Front half of the trunk of a folding toy robot. It closes over the moving joints and is seen as chest, collar and pelvis. Datum: x across, y rearward from the seam, z up from the waist; mm.

- Rear half meets it at y = 0. Half width 8.2 at the pelvis, 22 from z 22 to 51.6, 13.5 at the collar, whose top is z 58.
- Three 2.2 × 6.5 tapping screws, driven from the front at (x, z) = (0, 12) and (±15, 33). Two 2 mm pegs at (±15, 21.5), standing 3 out of the rear half.
- Hip axle along x at z 1.5, section 5.4 deep × 4 high, with a central blade 12.8 × 2 × 7 high.
- Two arm bars, 3.4 thick, slide 20 along x. One starts 0.65 above z 46, the other 0.65 below; both reach forward to y −4.5. The upper one comes in from +x, its inner end going from x 4 to −16; the lower one comes in from −x likewise. Each carries its shoulder on a 4 mm neck at z 46, which enters the side as far as x ±16.3.
- Head's peg, 4.4, on the z axis; flange top at z 56.3, head's underside at z 58.15. It turns with light friction.
- 40 N at either shoulder, x ±46.5. Drops from 850.
- Stay within 20 ahead of the seam.
- 100,000 a year.

This is a shell full of seats for other parts, all open toward the seam. Injection moulded ABS suits that: the parting is flat at y = 0, and every rib and boss draws straight out. Walls are 1.5 mm, also behind the faces of the relief.

The screws sit in wells 4.8 mm wide, with their seats 1.5 mm from the seam. That leaves 5 mm of a 6.5 mm screw in the rear half. Holes of 2.25 mm take the locating pegs.

Ribs 1 to 1.2 mm thick guide the arm bars with 0.15 mm of play. A front rail gives each bar a narrow face to run on. Two ribs in the pelvis end at the axle's blade and stop it from turning.

The neck needs friction without an extra spring. One pad under the collar presses on the flange and two on top press on the head, each by 0.12 mm. The 1.5 mm collar wall between them bends and is the spring.

Shield, belly plates and pelvis badge are raised relief with sloped flanks. Solid, they would be 2.1 mm thick at the belly plates, 2.2 to 2.8 mm at the shield and 2.7 mm at the badge, and their faces could sink. Pockets behind them, 0.6 mm deep at the belly plates, 0.7 mm at the shield and 1.2 mm at the badge, leave 1.5 mm. The pockets stay 1.3 mm inside the outline of the belly plates and 1.8 mm inside the other two. One as large as the badge would leave only 0.3 mm at the badge's foot; this one leaves 1.3 mm. The ribs run on to the pockets' floors and are 1.1 to 1.4 mm thick there, nearly as thick as the wall, so faint sink lines may show on the shield and the badge. The shield's narrow rim stays 2.8 mm thick and may still sink a little.

CAD program (CadQuery, mm):

```python
"""Torso front. The arm bars are called sliders."""

import math
import cadquery as cq

WALL = 1.5
RIB = 1.2
DRAFT = 1
SHELL_DRAFT = 2.5
SCREW_HOLE_D = 2.4
BOSS_D, WELL_D, WELL_BOSS_D = 4.4, 4.8, 7.2
DOWEL_D, DOWEL_PLAY = 2, 0.25           # moulded locating pegs
SHOULDER_BALL = (7.4, 4)
HIP = (18.5, 0, 1.5)
SHOULDER = (46.5, 0, 46)
SHOULDER_TRAVEL = 20
COLLAR_TOP, HOUSING_TOP, HOUSING_X = 58, 51.6, 22
FRONT_Y = -8                            # depth of the torso's front half
HIP_ROD = (5.4, 4)
NECK_D = 4.4
NECK_FLANGE_Z = COLLAR_TOP - WALL - 0.2
TORSO_SCREWS = [(0, 12), (-15, 33), (15, 33)]
TORSO_PINS = [(-15, 21.5), (15, 21.5)]
TORSO = [(0, 8), (9, 12.6, 1), (18, 15, 3), (HOUSING_X, 22, 4), (HOUSING_X, HOUSING_TOP, 0.8), (0, HOUSING_TOP)]
PELVIS = [(0, -10.5), (8.2, -7.3), (8.2, 16), (0, 16)]
PELVIS_PLATE = [(0, -10.4), (8.1, -7.2), (8.1, 5), (0, 5)]
PELVIS_BADGE = [(0, -8.6), (5.6, -4.6), (4.3, 2), (0, 2)]
BELLY = [(0, 5.5), (7.6, 5.5), (7.8, 12.8), (16.3, 17.3), (17, 26), (0, 26)]
BELLY_PLATE = [(4, 15), (9, 17.5), (13.5, 23.5), (4, 23.5)]
COLLAR = [(0, 40.5), (13.5, 40.5, 12), (13.5, COLLAR_TOP, 0.8), (0, COLLAR_TOP)]
SHIELD = [(0, 41.3), (6, 42.5, 7), (11.7, 51, 12), (11.7, 57.3, 0.5), (0, 57.3)]
COLLAR_Y, BELLY_Y, PELVIS_Y = -14, -11.5, -10
SLIDER_T, SLIDER_Y, SLIDER_L, SLIDER_PLAY = 3.4, -4.5, 42.5, 0.15
SLIDER_GAP = 0.65
BARB_L = 2
NECK_PAD_X, NECK_PRELOAD = (6.5, 8.1), 0.12      # friction pads
JAW_Z = COLLAR_TOP + 0.15


def slope(degrees):
    return math.tan(math.radians(degrees))


def both(half):
    """A symmetric outline from its half, which begins and ends on the centre line."""
    whole = half + [(-p[0], *p[1:]) for p in half[-2:0:-1]]
    return [p for k, p in enumerate(whole) if p[0] or not whole[k - 1][1] == p[1] == whole[(k + 1) % len(whole)][1]]


def flipped(outline):
    return [(-p[0], *p[1:]) for p in outline]


def rect(x0, x1, z0, z1):
    return [(x0, z0), (x1, z0), (x1, z1), (x0, z1)]


def corners(outline, inset):
    """Each corner (x, z, radius) of an outline drawn in by inset: start, middle and end of its round, its centre and its turn."""
    points = [complex(*p[:2]) for p in outline]
    hand = math.copysign(1, sum((a.conjugate() * b).imag for a, b in zip(points, points[1:] + points[:1])))
    found = []
    for k, p in enumerate(points):
        come, go = p - points[k - 1], points[(k + 1) % len(points)] - p
        come, go = come / abs(come), go / abs(go)
        turn = math.atan2((go / come).imag, (go / come).real)
        side = math.copysign(1, turn)
        p += 1j * hand * inset * (come + go) / (1 + math.cos(turn))
        r = outline[k][2] if len(outline[k]) > 2 else 0
        r = max(r - inset * hand * side, 0) if r else 0
        start = p - come * r * math.tan(abs(turn) / 2)
        centre = start + 1j * side * come * r
        middle = centre + (start - centre) * complex(math.cos(turn / 2), math.sin(turn / 2))
        found.append((start, middle, p + go * r * math.tan(abs(turn) / 2), centre, turn))
    return found


def tiers(outline, *levels):
    """A solid through copies of an outline, each level a (y, inset): flat flanks and conical corners."""
    deepest = [corners(outline, inset) for _, inset in levels]
    outline = [p if all(abs(ring[k][0] - ring[k][3]) > 0.05 for ring in deepest) else p[:2] for k, p in enumerate(outline)]
    rings = []
    for y, inset in levels:
        rings.append([(*(cq.Vector(p.real, y, p.imag) for p in c[:4]), c[4], c[0] != c[2]) for c in corners(outline, inset)])

    faces = []
    for low, high in zip(rings, rings[1:]):
        for k, (a, b) in enumerate(zip(low, high)):
            flank = cq.Wire.makePolygon([low[k - 1][2], a[0], b[0], high[k - 1][2]], close=True)
            faces.append(cq.Face.makeFromWires(flank))
            if a[5]:
                section = cq.Face.makeFromWires(cq.Wire.makePolygon([a[3], a[0], b[0], b[3]], close=True))
                wedge = cq.Solid.revolve(section, abs(math.degrees(a[4])), a[3], a[3] + cq.Vector(0, -a[4], 0))
                faces.append(next(f for f in wedge.Faces() if f.geomType() != "PLANE"))
    for ring in (rings[0], rings[-1]):
        edges = []
        for k, c in enumerate(ring):
            edges.append(cq.Edge.makeLine(ring[k - 1][2], c[0]))
            if c[5]:
                edges.append(cq.Edge.makeThreePointArc(*c[:3]))
        faces.append(cq.Face.makeFromWires(cq.Wire.assembleEdges(edges)))
    return cq.Workplane(obj=cq.Solid.makeSolid(cq.Shell.makeShell(faces)))


def prism(outline, root, tip, draft=DRAFT, inset=0, true_at=None):
    """An outline extruded from root to tip, narrowing by the draft; it has its drawn size at the root or at true_at."""
    way, true_at = math.copysign(slope(draft), tip - root), root if true_at is None else true_at
    return tiers(outline, *[(y, inset + (y - true_at) * way) for y in (root, tip)])


def turned(centre, profile):
    """A (radius, y) profile revolved about a line along y."""
    return cq.Workplane("XY", origin=(centre[0], 0, centre[1])).polyline(profile).close().revolve(360, (0, 0), (0, 1))


def post(centre, d, root, tip, draft=0.5):
    """A round boss of diameter d at its root."""
    return turned(centre, [(0, root), (d / 2, root), (d / 2 - abs(tip - root) * slope(draft), tip), (0, tip)])


def pilot(centre, mouth, floor, d, draft=0.6):
    """A cored hole with a lead-in, of diameter d at half its depth."""
    way, taper = math.copysign(1, floor - mouth), abs(floor - mouth) / 2 * slope(draft)
    r = d / 2 + taper
    return turned(centre, [(0, mouth - way), (r + 0.3, mouth - way), (r + 0.3, mouth), (r, mouth + 0.3 * way), (d / 2 - taper, floor), (0, floor)])


def screw_well(centre, outside, seat):
    """The recess for a screw's head from the outside down to its seat, and the hole through the seat's floor."""
    way, r = math.copysign(1, seat - outside), WELL_D / 2
    return turned(centre, [(0, outside), (r + abs(seat - outside) * slope(0.6), outside), (r, seat), (SCREW_HOLE_D / 2, seat),
                           (SCREW_HOLE_D / 2, seat + way * (WALL + 0.3)), (0, seat + way * (WALL + 0.3))])


def slider_passages():
    """The ways of both shoulder sliders through the torso half: the bar and its neck."""
    z, r, ways = SHOULDER[2], SHOULDER_BALL[1] / 2 + SLIDER_PLAY, []
    for s in (-1, 1):
        bar = rect(s * (SHOULDER[0] - SLIDER_L - SHOULDER_TRAVEL - 0.05), s * 26,
                   z + s * (SLIDER_GAP - SLIDER_PLAY), z + s * (SLIDER_GAP + SLIDER_T + SLIDER_PLAY))
        neck = (
            cq.Workplane("YZ", origin=(s * 15, 0, z))
            .moveTo(-r, s)
            .lineTo(-r, 0)
            .threePointArc((0, -s * r), (r, 0))
            .lineTo(r, s)
            .close()
            .extrude(s * 11)
        )
        ways += [prism(bar, 1, SLIDER_Y, 0.5, 0, 0), neck]
    return ways


def slider_rail(s):
    """A rib along the floor of a lane, which the slider is pressed against."""
    tail, z = SHOULDER[0] - SLIDER_L, SHOULDER[2] + s * (SLIDER_GAP + SLIDER_T / 2)
    foot = 0.5 + (SLIDER_Y + 15) * slope(0.5)
    return (
        cq.Workplane("YZ", origin=(s * (tail - SHOULDER_TRAVEL - 0.5), 0, z))
        .polyline([(-15, -foot), (SLIDER_Y, -0.5), (SLIDER_Y, 0.5), (-15, foot)])
        .close()
        .extrude(s * (SHOULDER_TRAVEL + BARB_L + 1))
    )


def hip_rod(grow=0):
    (half, high), r = (size / 2 + grow for size in HIP_ROD), 1.2 + grow
    return (
        cq.Workplane("YZ", origin=(0, 0, HIP[2]))
        .polyline([(-half, 0.05 - high), (0, -high), (half, 0.05 - high), (half, high - 0.05), (0, high), (-half, high - 0.05)])
        .close()
        .extrude(10, both=True)
        .edges("|X")
        .edges("<Y or >Y")
        .fillet(r)
    )


def torso_outside():
    """The skin of the torso half."""
    half = (
        prism(both(TORSO), 0, FRONT_Y, SHELL_DRAFT)
        .union(prism(both(COLLAR), 0, COLLAR_Y, SHELL_DRAFT))
        .union(prism(both(PELVIS), 0, -7, SHELL_DRAFT))
        .union(tiers(both(BELLY), (FRONT_Y + 3, 0), (BELLY_Y + 1.2, 0.25), (BELLY_Y, 1.3)))
        .union(tiers(both(PELVIS_PLATE), (-5, 0.15), (PELVIS_Y + 1.5, 0.3), (PELVIS_Y, 1.5)))
        .union(tiers(both(PELVIS_BADGE), (PELVIS_Y + 0.3, 0.1), (PELVIS_Y - 1.2, 1.4)))
        .union(prism(both(SHIELD), COLLAR_Y + 0.3, COLLAR_Y - 1.3, 6))
        .cut(prism(both(SHIELD), COLLAR_Y - 1.5, COLLAR_Y - 0.7, 45, 1.2))
    )
    for outline in (BELLY_PLATE, flipped(BELLY_PLATE)):
        half = half.union(prism(outline, BELLY_Y + 0.2, BELLY_Y - 0.6, 30))
    return half


def torso_wells():
    return [screw_well(at, COLLAR_Y, -WALL) for at in TORSO_SCREWS]


def neck_pads():
    """One under the collar bears on the neck's flange and two on top bear on the jaw; the collar's wall between them is the spring."""
    under = prism(rect(-4, 4, NECK_FLANGE_Z - NECK_PRELOAD, COLLAR_TOP - 1), COLLAR_Y + 1, 0, 0.3, 0, 0)
    return [under, *[prism(rect(s * NECK_PAD_X[0], s * NECK_PAD_X[1], COLLAR_TOP - 1, JAW_Z + NECK_PRELOAD), 0, -3) for s in (-1, 1)]]


def torso_half():
    z = SHOULDER[2]
    room = (
        prism(both(TORSO), 1, FRONT_Y + WALL, SHELL_DRAFT, WALL, 0)
        .union(prism(both(COLLAR), 1, COLLAR_Y + WALL, SHELL_DRAFT, WALL, 0))
        .union(prism(both(PELVIS), 1, WALL - 7, SHELL_DRAFT, WALL, 0))
        .union(prism(both(BELLY), -4, BELLY_Y + WALL, SHELL_DRAFT, WALL + 0.3))
        .union(prism(both(PELVIS_PLATE), -4, PELVIS_Y + WALL, SHELL_DRAFT, WALL + 0.4))
    )
    # pockets that keep the wall even behind the relief; each stays a border inside its outline, so that the relief's foot isn't thin
    for outline, y, depth, border in ((both(SHIELD), COLLAR_Y, 0.7, 1.8), (both(PELVIS_BADGE), PELVIS_Y, 1.2, 1.8),
                                      (BELLY_PLATE, BELLY_Y, 0.6, 1.3), (flipped(BELLY_PLATE), BELLY_Y, 0.6, 1.3)):
        room = room.union(prism(outline, y + WALL + 0.2, y + WALL - depth, DRAFT, border))

    # bosses, slider guides and ribs
    deep = -15
    rib, reach = SLIDER_GAP - SLIDER_PLAY, SLIDER_GAP + SLIDER_T + SLIDER_PLAY
    tail = SHOULDER[0] - SLIDER_L
    fittings = prism(rect(-24, 24, z - rib, z + rib), deep, -(SHOULDER_BALL[1] / 2 + 0.3), 0.5, 0, 0)
    for s in (-1, 1):
        fittings = fittings.union(prism(rect(-24, 24, z + s * reach, z + s * (reach + RIB)), deep, 0, 0.5, 0, 0))
        for x in (tail + BARB_L + 0.1, tail - SHOULDER_TRAVEL - 0.1 - RIB):       # the stops
            stop = rect(s * x, s * (x + RIB), z + s * rib, z + s * (reach + RIB / 2))
            fittings = fittings.union(prism(stop, deep, 0, 0.5, 0, 0))
        fittings = fittings.union(slider_rail(s))
        fittings = fittings.union(prism(rect(-8, 8, HIP[2] + s * 3 - RIB / 2, HIP[2] + s * 3 + RIB / 2), deep, -1, 0.5, 0, -1))
    for at in TORSO_SCREWS:
        fittings = fittings.union(prism(rect(at[0] - RIB / 2, at[0] + RIB / 2, at[1], at[1] + 9), deep, -3, 0.5, 0, -3))
        fittings = fittings.union(post(at, WELL_BOSS_D + 0.25, deep, 0))
    for at in TORSO_PINS:
        fittings = fittings.union(post(at, BOSS_D, deep, 0))

    half = torso_outside().cut(room.cut(fittings))
    for way in slider_passages():
        half = half.cut(way)
    for pad in neck_pads():
        half = half.union(pad)
    neck = cq.Workplane("XY", origin=(0, 0, COLLAR_TOP - 3)).circle((NECK_D + 0.25) / 2).extrude(4)
    return half.cut(hip_rod(0.05)).cut(neck)


def make_torso_front():
    front = torso_half()
    for well in torso_wells():
        front = front.cut(well)
    for at in TORSO_PINS:
        front = front.cut(pilot(at, 0, -5, DOWEL_D + DOWEL_PLAY))
    return front


result = make_torso_front()
```
